Behind a servo motor, an encoder and its leads fill a 63 mm circle from the rear shield's face at z 0 to z 37.5, and this part must enclose them to IP65 and carry the feedback receptacle, facing up. It fits over a 70 mm spigot 5 high, which carries a 1.5 mm O-ring, against M3 threads on an 85 circle at 30, 150 and 270 degrees and a 3 mm dowel standing 3 out at 46 above the axis; the receptacle has a 38 mm square flange on a flat gasket, M3 screws at the corners of a 29.4 square, and a 26 mm tail with solder cups 9 deep. The motor may end at z 65, and 20,000 are made a year.

A round room and a square well that meet at right angles suit a die casting in A380 with one slide, which draws the well upward.

The room starts 65 mm across behind the spigot's bore and narrows to 63 at its end wall, z 42, so it clears the encoder and the leads' loop. The barrel's wall and end are at least 2.5 mm thick.

The tower tapers from 39 mm wide at the foot to 37.9 at the rear, close to the flange's width. Its face is 51 mm above the axis, which puts the cups outside the 70 mm barrel. With the receptacle's axis at z 24.8, the flange ends 0.7 mm inside the cover's rear face.

The 32 mm square well keeps four round corner bosses for the M3 threads. Pockets 6 mm deep thin the tower's front wall. A 4 mm foot takes the three screws, and a 78 mm collar leaves 4 mm round the sealed bore. The barrel carries 21 low ribs outside the tower.

The model, in CadQuery:

```python
"""Encoder cover."""

from math import cos, radians, sin, tan
import cadquery as cq

LENGTH = 199
DRAFT, CORE_DRAFT, LEAD_IN = 1, 2, 0.5
PITCH = {2: 0.4, 3: 0.5, 4: 0.7, 5: 0.8, 6: 1}
CLEARANCE = {2: 2.2, 3: 3.4, 5: 5.5}
M3_DEPTHS = (7.8, 6.8)
DOWEL_PROUD = 3
DOWEL_HOLE = 3.1
SPIGOT_L = 5
COVER_AT = 154.5
COVER_BORE = 70
COVER_L, COVER_WALL = LENGTH - COVER_AT, 2.5
FOOT_D, FOOT_T, COLLAR_D, COLLAR_TOP = 92, 4, 78, 8.5
BARREL_D, BARREL_RIBS, BARREL_RIB_H, BARREL_RIB_W = 70, 26, 2.6, 3.6
TOWER_W, TOWER_HEIGHT, TOWER_DRAFT = 39, 51, 0.7
COVER_PCD, COVER_BLEND, TOWER_BLEND = 85, 1, 0.8
COVER_DOWEL, TOWER_POCKET_DEPTH = (0, 46), 6
WELL, WELL_BOSS_R = 32, 3.8  # room under the receptacle
SIGNAL_AT = 179.3
SHELL_SCREWS = 29.4


def polar(radius, angle, across=0):
    """The point at that radius and angle, shifted sideways by across."""
    c, s = cos(radians(angle)), sin(radians(angle))
    return (radius * c - across * s, radius * s + across * c)


def circle_of(radius, count, start=0):
    return [polar(radius, start + k * 360 / count) for k in range(count)]


def corners_of(width, depth, y=0):
    return [(i * width / 2, y + j * depth / 2) for i, j in ((1, 1), (-1, 1), (-1, -1), (1, -1))]


COVER_SCREWS = circle_of(COVER_PCD / 2, 3, 30)
SHELL_HOLES = corners_of(SHELL_SCREWS, SHELL_SCREWS)


def rounded(points, *blends):
    """A polygon with some of its corners rounded, each blend a (corner, radius)."""
    outline = cq.Sketch().polygon([*points, points[0]])
    for corner, radius in blends:
        outline = outline.reset().vertices(cq.selectors.NearestToPointSelector((*corner, 0))).fillet(radius)
    return outline.reset()


def revolved(outline):
    """An outline of (radius, z), revolved about z."""
    return cq.Workplane("XZ").placeSketch(outline).revolve(360, (0, 0, 0), (0, 1, 0))


def well_outline():
    """The room under a receptacle, between its four screw bosses."""
    return (
        cq.Sketch()
        .rect(WELL, WELL)
        .push(SHELL_HOLES)
        .circle(WELL_BOSS_R, mode="s")
        .reset()
        .clean()
        .vertices()
        .fillet(2)
        .reset()
    )


def barrel_outline():
    """The ribbed round of the encoder cover."""
    rib = [(BARREL_D / 2, -BARREL_RIB_W / 2), (BARREL_D / 2 + BARREL_RIB_H, 0), (BARREL_D / 2, BARREL_RIB_W / 2)]
    points = [polar(r, 90 + k * 360 / BARREL_RIBS, v) for k in range(BARREL_RIBS) for r, v in rib]
    outline = cq.Wire.makePolygon([cq.Vector(x, y, 0) for x, y in points], close=True)
    return outline.fillet2D(0.9, outline.Vertices())


def blind_hole(d, depth, mouth_d=0, mouth_depth=0):
    """A drilled hole along -z with its 118 degree point; a tap or reamer may widen its mouth."""
    wall = [(mouth_d / 2, 0), (mouth_d / 2, -mouth_depth), (d / 2, -mouth_depth)] if mouth_d else [(d / 2, 0)]
    return (
        cq.Workplane("XZ")
        .polyline([(0, 0), *wall, (d / 2, -depth), (0, -depth - 0.3 * d)])
        .close()
        .revolve(360, (0, 0, 0), (0, 1, 0))
    )


def tapped_hole(d, drill_depth, tap_depth):
    return blind_hole(d - PITCH[d], drill_depth, d, tap_depth)


def cored(outline, depth, draft=CORE_DRAFT, floor_r=0):
    """The room that a die's core leaves, reaching along -z."""
    cores = []
    for face in outline:
        mouth = face.outerWire()
        floor = mouth.offset2D(-depth * tan(radians(draft)), "intersection")[0]
        cores.append(cq.Solid.makeLoft([mouth, floor.translate(cq.Vector(0, 0, -depth))]))
    core = cq.Workplane(obj=cq.Compound.makeCompound(cores))
    if floor_r:
        core = core.faces("<Z").edges().fillet(floor_r)
    return core


TOWER_FACE = cq.Plane(origin=(0, TOWER_HEIGHT, SIGNAL_AT - COVER_AT), xDir=(1, 0, 0), normal=(0, 1, 0))
COVER_ROOM = [(BARREL_D / 2 - COVER_WALL, SPIGOT_L + LEAD_IN), (BARREL_D / 2 - COVER_WALL - 1, COVER_L - COVER_WALL)]
COVER_SEAT = [(COVER_BORE / 2 + LEAD_IN, 0), (COVER_BORE / 2, 1), (COVER_BORE / 2, SPIGOT_L + LEAD_IN)]


def tower_plan():
    lean = COVER_L * tan(radians(TOWER_DRAFT))
    right, left = (TOWER_W / 2 - lean, COVER_L), (lean - TOWER_W / 2, COVER_L)
    return rounded(
        [(-TOWER_W / 2, 0), (TOWER_W / 2, 0), right, left],
        (right, TOWER_BLEND),
        (left, TOWER_BLEND),
    )


def cover_room():
    """The room for the encoder, behind the bore that takes the shield's spigot."""
    return rounded([(0, 0), *COVER_SEAT, *COVER_ROOM, (0, COVER_L - COVER_WALL)], (COVER_ROOM[-1], 1))


def encoder_cover_casting():
    barrel_lean = (COVER_L - COLLAR_TOP) * tan(radians(DRAFT))
    # Foot and collar
    rim, root, collar = (FOOT_D / 2 - 0.2, FOOT_T), (COLLAR_D / 2, FOOT_T), (COLLAR_D / 2 - 0.2, COLLAR_TOP)
    foot = rounded(
        [(0, 0), (FOOT_D / 2, 0), rim, root, collar, (0, COLLAR_TOP)],
        (rim, COVER_BLEND),
        (collar, COVER_BLEND),
        (root, 0.6),
    )
    cover = revolved(foot)
    # Ribbed barrel
    ribs = barrel_outline()
    tip = ribs.scale(1 - 2 * barrel_lean / BARREL_D)
    barrel = cq.Solid.makeLoft(
        [ribs.translate(cq.Vector(0, 0, COLLAR_TOP)), tip.translate(cq.Vector(0, 0, COVER_L))], True
    )
    cover = cover.union(barrel)
    # Tower for the receptacle
    cover = cover.union(cq.Workplane("XZ").placeSketch(tower_plan()).extrude(-TOWER_HEIGHT))
    cover = cover.cut(revolved(cover_room()))
    # Cored pockets in the tower's front wall
    pockets = (
        cq.Sketch()
        .push([(0, (TOWER_HEIGHT - COVER_WALL) / 2)])
        .rect(TOWER_W - 2 * COVER_WALL, TOWER_HEIGHT - COVER_WALL)
        .reset()
        .circle(COVER_BORE / 2 + COVER_WALL, mode="s")
        .rect(DOWEL_HOLE + 4, 2 * TOWER_HEIGHT, mode="s")
        .reset()
        .vertices()
        .fillet(2)
        .reset()
    )
    core = cored(pockets, TOWER_POCKET_DEPTH, 2 * CORE_DRAFT, 1)
    return cover.cut(core.rotate((0, 0, 0), (0, 1, 0), 180))


cover = encoder_cover_casting()
cover = cover.cut(cored(well_outline(), TOWER_HEIGHT / 2).val().moved(TOWER_FACE.location))
cover = cover.cut(cq.Workplane("XY").pushPoints(COVER_SCREWS).circle(CLEARANCE[3] / 2).extrude(FOOT_T))
shell_hole = tapped_hole(3, *M3_DEPTHS).val()
for x, y in SHELL_HOLES:
    cover = cover.cut(cq.Workplane(obj=shell_hole.moved(TOWER_FACE.location * cq.Location((x, y, 0)))))
cover = cover.cut(
    blind_hole(DOWEL_HOLE, DOWEL_PROUD + 1).rotate((0, 0, 0), (1, 0, 0), 180).translate((*COVER_DOWEL, 0))
)

result = cover
```
